- First gear of a robot's waist drive, on the servo's shaft. Distances run from the motor's mounting face along the shaft.
- Shaft: 19 mm, 37 long, with a 6 mm key.
- Mating gear: 86 teeth, module 1.5, 20° pressure angle, 84 mm between centres. Its teeth lie from 24 to 34 mm.
- Torque 14.4 N m at the motor's own peak, reversing; about 3,200 rpm at full speed.
- Little backlash, since it shows at the torch.
- Room: a 46 mm bore, closed at 39 mm; the motor's pilot takes the first 3.
- Runs in grease.
- 300 a year, one to each robot.

Centre distance and mating gear fix the tooth count: 2 × 84 / 1.5 − 86 = 26. At a pitch radius of 19.5 mm the teeth carry 14.4 / 0.0195 = 740 N. Over 10 mm of contact that bends them with about 740 / (10 × 1.5 × 0.35) = 140 MPa, easy for case-hardened 16MnCr5.

The teeth are 12 mm wide, 1 mm more than the mating gear at each end, so small errors along the shaft don't shorten the contact. They are thinned by 0.05 mm, as the mating gear's are, which gives 0.1 mm of backlash.

A hub brings the length to 28 mm for a long hold on shaft and key. At 33 mm it is smaller than the tooth roots, 35.25, so the hob runs out over it. An M5 set screw through the hub presses on the key and stops the pinion from sliding. The blank is turned and broached before hobbing.

The part in CadQuery (millimetres):

```python
"""Waist pinion. z = 0 is its toothed end, which stands 35 mm from the motor's mounting face; z runs back toward the motor."""

import math
import cadquery as cq

WAIST_MODULE, WAIST_TEETH, WAIST_FACE = 1.5, 26, 10
SHAFT, KEY = 19, 6  # 1.5 kW, 4.8 N m, flange 100


def polar(r, angle):
    return r * math.cos(math.radians(angle)), r * math.sin(math.radians(angle))


def spur_teeth(module, teeth, low, high, backlash):
    """An involute wheel of 20 degrees with a tooth on +x."""
    pitch, pressure = module * teeth / 2, math.radians(20)
    base, root, tip = pitch * math.cos(pressure), pitch - 1.25 * module, pitch + module
    start = max(base, root)

    def involute(a):
        return math.tan(a) - a

    def half(r):
        return math.degrees((math.pi * module / 2 - backlash) / (2 * pitch) + involute(pressure) - involute(math.acos(min(base / r, 1))))

    def at(r, side, k):
        return polar(r, 360 * k / teeth + side * half(r))

    outline = cq.Workplane("XY", origin=(0, 0, low)).moveTo(*at(root, 1, -1))
    for k in range(teeth):
        outline = outline.lineTo(*at(root, -1, k))
        if start > root:
            outline = outline.lineTo(*at(start, -1, k))
        outline = (
            outline.threePointArc(at(pitch, -1, k), at(tip, -1, k))
            .lineTo(*at(tip, 1, k))
            .threePointArc(at(pitch, 1, k), at(start, 1, k))
        )
        if start > root:
            outline = outline.lineTo(*at(root, 1, k))
    return outline.close().extrude(high - low)


def keyway(bore, width, low, high):
    """DIN 6885 keyway of a hub, toward +x."""
    return cq.Workplane("XY", origin=(0, 0, low)).box(keyway_top(bore, width), width, high - low, centered=(False, True, False))


def keyway_top(bore, width):
    return bore / 2 + {3: 1.4, 4: 1.8, 5: 2.3, 6: 2.8, 8: 3.3}[width]


WAIST_BACKLASH, PINION_HUB, PINION_L = 0.05, 33, 28
PINION_SET_SCREW = cq.Workplane("YZ", origin=(0, 0, 20)).circle(5 / 2).extrude(PINION_HUB / 2 + 1)

pinion = (
    spur_teeth(WAIST_MODULE, WAIST_TEETH, 0, WAIST_FACE + 2, WAIST_BACKLASH)
    .union(cq.Workplane("XY").circle(PINION_HUB / 2).extrude(PINION_L))
    .cut(cq.Workplane("XY").circle(SHAFT / 2).extrude(PINION_L))
    .cut(keyway(SHAFT, KEY, 0, PINION_L))
    .cut(PINION_SET_SCREW)
)

result = pinion
```
